This is the cover of a portable battery charger, and the carrying handle is fixed to it. Datum: its centre, x lengthwise.

It closes a case whose walls measure 258 × 138 mm outside. Four tabs of the side frames lie underneath, each with an M3 nut, at x ±109 and y ±56. A tab covers x 101 to 117 and y 50 to 66. The side frames' sheet has its inner face at y ±64. The handle is a bought bar with two posts 96 mm apart, tapped M4 from below.

The charger weighs 2.5 kg and gets snatched up, so count three times that on the handle. Inside is an enclosed mains unit that gives off some 15 W. Warm air must get out, but fingers must not get in. It stands on the floor indoors. Twelve a year.

The handle decides the thickness. A snatch of 75 N enters at two posts and leaves at the four corners, 61 mm further out. That bends the plate with 2.3 N m. In 2 mm sheet, 140 mm wide, it is about 25 MPa at the handle's holes, which 5052 carries easily. So the cover can stay a flat plate without folds, cut and pierced by the laser in one go.

It measures 266 × 140 mm and stands over the walls by 4 mm at the ends and 1 mm at the sides. The corners are rounded to 2 mm. Four 3.4 mm holes meet the frames' nuts, and two 4.5 mm holes take the handle's screws.

For the air there are 36 round holes of 3.5 mm, in two rows at y ±61. The rows fit between the frames' inner faces and stop short of the tabs, so no hole is blocked. Together they open about 346 mm², and none admits a finger.

The part in FreeCAD (millimetres):

```python
"""Charger top."""

import FreeCAD as App
import Part
from FreeCAD import Vector

SHEET_T = 2
CHARGER_L = 266
CHARGER_W = 140
SIDE_Y = 66
TAB_X = 109
TAB_INSET = 10
CORNER_SCREWS = [(i * TAB_X, j * (SIDE_Y - TAB_INSET)) for i in (-1, 1) for j in (-1, 1)]
VENTS, VENT_PITCH, HANDLE_PITCH = 18, 11.5, 96
CLEAR = {3: 3.4, 4: 4.5, 5: 5.5, 6: 6.6, 8: 8.5}


def pane(length, width, thickness, bores=(), radius=1):
    """A flat rectangle with rows of holes: (points, diameter)."""
    piece = Part.makeBox(length, width, thickness, Vector(-length / 2, -width / 2, 0))
    corners = [e for e in piece.Edges if e.BoundBox.ZLength > thickness / 2]
    piece = piece.makeFillet(radius, corners)
    holes = [
        Part.makeCylinder(d / 2, thickness + 2, Vector(x, y, -1))
        for points, d in bores
        for x, y in points
    ]
    return piece.cut(holes)


vents = [((i - (VENTS - 1) / 2) * VENT_PITCH, j * (SIDE_Y - 5)) for i in range(VENTS) for j in (-1, 1)]

result = pane(
    CHARGER_L,
    CHARGER_W,
    SHEET_T,
    bores=[
        (CORNER_SCREWS, CLEAR[3]),
        (vents, 3.5),
        ([(i * HANDLE_PITCH / 2, 0) for i in (-1, 1)], CLEAR[4]),
    ],
    radius=2,
)
Part.show(result)
```
